Here's the tube of the cylinder that lifts the whole arm, 60 a year. Datum is the end that gets welded to the cylinder's cap, whose 64.8 mm spigot reaches 6 inside.

The piston runs in a 65 bore and its seal sweeps from 30 to 416. At the far end a gland screws in, M70 × 1.5. Its inner face sits at 437, its O-ring groove ends at 445, and its collar lands on the tube's end at 470. The rod is 30.

Oil enters and leaves near both ends through round fittings with a 9.8 mm spigot, all on one side. The rod side has to hold 21 MPa, the other side 14. The cylinder swings between two plates 100 apart, in dust and rubble.

Pressure sets the wall. With a 65 mm bore and 75 mm outside, 21 MPa gives about 148 MPa at the bore, which suits S355 cylinder tube, and it passes easily between the plates.

The gland's thread leaves the thinnest section, 2.5 mm. The pull there is 21 × 2,611 mm² = 55 kN over 569 mm², or 96 MPa. The thread is 18 mm long, outboard of the seal.

Fitting the gland would drag its O-ring over the thread's edge. A cone, 5 mm long and at 19 degrees, leads it into the honed bore, which starts at 447, just beyond the groove.

The two 10 mm port holes are centred at 15 and 430 mm, outside the piston seal's sweep, so the seal crosses no edge in use. Fitting the piston does drag it once across the hole at 430, and as the seal is 1.2 mm over size, a sharp inner edge would nick it. So that edge is rounded by 0.5 mm, before the bore is honed. The welded end is bevelled down to a 0.5 mm land for a seam through the full wall. Honing comes last and from both ends.

The model, in build123d:

```python
"""Lift barrel. Here z counts from the axis of the pin at the cylinder's foot, so the welded end lies at z = 34."""

from collections import namedtuple
from build123d import *

BARREL_WALL = 5
BARREL_START, CAP_NOSE, PISTON_LENGTH, GLAND_LENGTHS, GLAND_PITCH = 34, 43, 50, (15, 18, 8), 1.5
SEAM_BEVELS = (2.5, 2)
SEAM_LAND = 0.5
GLAND_STEP, SEAL_CONE = 5, 5  # the gland's thread is so much larger than the bore, and a cone of this length and 19 degrees leads the seals in
CAP_PORT_Z = 49
PORT_SPIGOT = (10, 4)
PORT_ROUND = 0.5  # on the inner edge of the port by the gland, which the piston's seal crosses when it is fitted
Ram = namedtuple("Ram", "bore stroke shut barrel gland_z end")


def ram(bore, stroke, shut):
    gland_z = CAP_NOSE + PISTON_LENGTH + stroke
    return Ram(bore, stroke, shut, bore + 2 * BARREL_WALL, gland_z, gland_z + GLAND_LENGTHS[0] + GLAND_LENGTHS[1])


LIFT_RAM = ram(65, 378, 574)


def turned(corners):
    """Half the section of a round piece through corners (diameter, z) or (diameter, z, chamfer)."""
    with BuildSketch() as sketch:
        with BuildLine():
            Polyline(*[(c[0] / 2, c[1]) for c in corners], close=True)
        make_face()
        for c in corners:
            if len(c) > 2:
                chamfer(sketch.vertices().sort_by_distance((c[0] / 2, c[1], 0))[0], c[2])
    return Plane.XZ * sketch.sketch


def gland_thread(size):
    """Diameter and pitch, and where the thread starts in the barrel."""
    return (size.bore + GLAND_STEP, GLAND_PITCH), size.end - GLAND_LENGTHS[1]


def port_places(size):
    return [Pos(size.barrel / 2, 0, z) * Rot(0, 90, 0) for z in (CAP_PORT_Z, size.gland_z - 7)]


size = LIFT_RAM

(thread, pitch), thread_z = gland_thread(size)
with BuildPart() as part:
    # Turned from the far side, so that the surfaces' seams lie clear of the ports
    revolve(Rot(0, 0, 180) * turned([(size.bore, BARREL_START), (size.bore + 2 * SEAM_LAND, BARREL_START), (size.barrel, BARREL_START + SEAM_BEVELS[1]), (size.barrel, size.end, 0.5),
                                     (thread, size.end, 0.5), (thread, thread_z), (thread - pitch, thread_z), (size.bore, thread_z - SEAL_CONE)]))
    with Locations(*port_places(size)):
        Hole(PORT_SPIGOT[0] / 2, 3 * BARREL_WALL)
    inner_edge = part.edges().sort_by_distance((size.bore / 2, PORT_SPIGOT[0] / 2, port_places(size)[1].position.Z))[0]
    fillet(inner_edge, PORT_ROUND)

result = part.part
```
